The last three bladed discs of a turbo pump work where the gas is already dense. They must hold back pressure more than move volume. Heights are from the underside of the disc's hub.
- Steel shaft, 14.04 mm; the disc is fitted hot and must sit tight.
- Discs are clamped face to face, one every 9 mm. The part below offers a contact face 20 mm across.
- Fixed vanes below: from 1 to 4.2 mm, with an opening 28 mm across for the hub. The next vanes begin at 10 mm.
- Fixed wall round the blades: bore 66 mm.
- Speed 90,000 rpm, clockwise seen from above.
- Keep at least 0.7 mm from the vanes.
- Vacuum, up to 100 °C.
- Three to a pump, so 900 a year.

Dense gas leaks back easily, so these blades lie flat and close together: 18 of them at 25°, 4 mm high and 0.8 mm thick. Seen from above they leave no gap out to radius 18 × (4/tan 25° + 0.8/sin 25°)/2π = 30 mm. The upper edge leads, which drives gas down.

The blades start at radius 19.5 mm, because compressed gas needs less area, and end at 32.5 mm. A shorter blade also pulls less at its root: 2810 × 9425² × (0.0325² - 0.0195²)/2 = 84 MPa. 7075-T6 carries that and is light.

The hub is 20 mm across and 5 mm high, which makes room for the vanes. The blades clear them by 0.8 mm below and 1 mm above, and the wall by 0.5 mm.

Each disc is turned from bar and its blades are milled on five axes. About 2 mm stays open between the blades at the root for the cutter. The bore is honed to 14.00 mm, 0.04 mm tight on the shaft.

The model, in OpenSCAD:

```openscad
// Lower disc.

$fn = 144;

C = 0.3;  // edge break
STAGE = 9;
TIP_R = 32.5;
BLADE_T = 0.8;
BLADE_Z = 5;
HUB_R = 10;
BLADE_COUNT = 18;
BLADE_ANGLE = 25;
ROOT_R = 19.5;
BLADE_H = STAGE - BLADE_Z;
SHAFT_R = 7;

module disc() {
    rotate_extrude()
        polygon([
            [SHAFT_R + C, 0],
            [HUB_R, 0],
            [HUB_R, BLADE_Z],
            [ROOT_R, BLADE_Z],
            [ROOT_R, STAGE],
            [SHAFT_R + C, STAGE],
            [SHAFT_R, STAGE - C],
            [SHAFT_R, C]
        ]);
}

// One blade, sunk 1 mm into the disc at its root.
module blade() {
    intersection() {
        translate([TIP_R / 2 + 2, 0, BLADE_Z + BLADE_H / 2])
            rotate([-BLADE_ANGLE, 0, 0])
                cube([TIP_R, 20, BLADE_T], center = true);
        rotate_extrude()
            translate([ROOT_R - 1, BLADE_Z])
                square([TIP_R - ROOT_R + 1, BLADE_H]);
    }
}

// A rotor disc; it turns clockwise seen from the inlet, with the upper edge of each blade ahead.
union() {
    disc();
    for (i = [0 : BLADE_COUNT - 1])
        rotate([0, 0, i * 360 / BLADE_COUNT])
            blade();
}
```
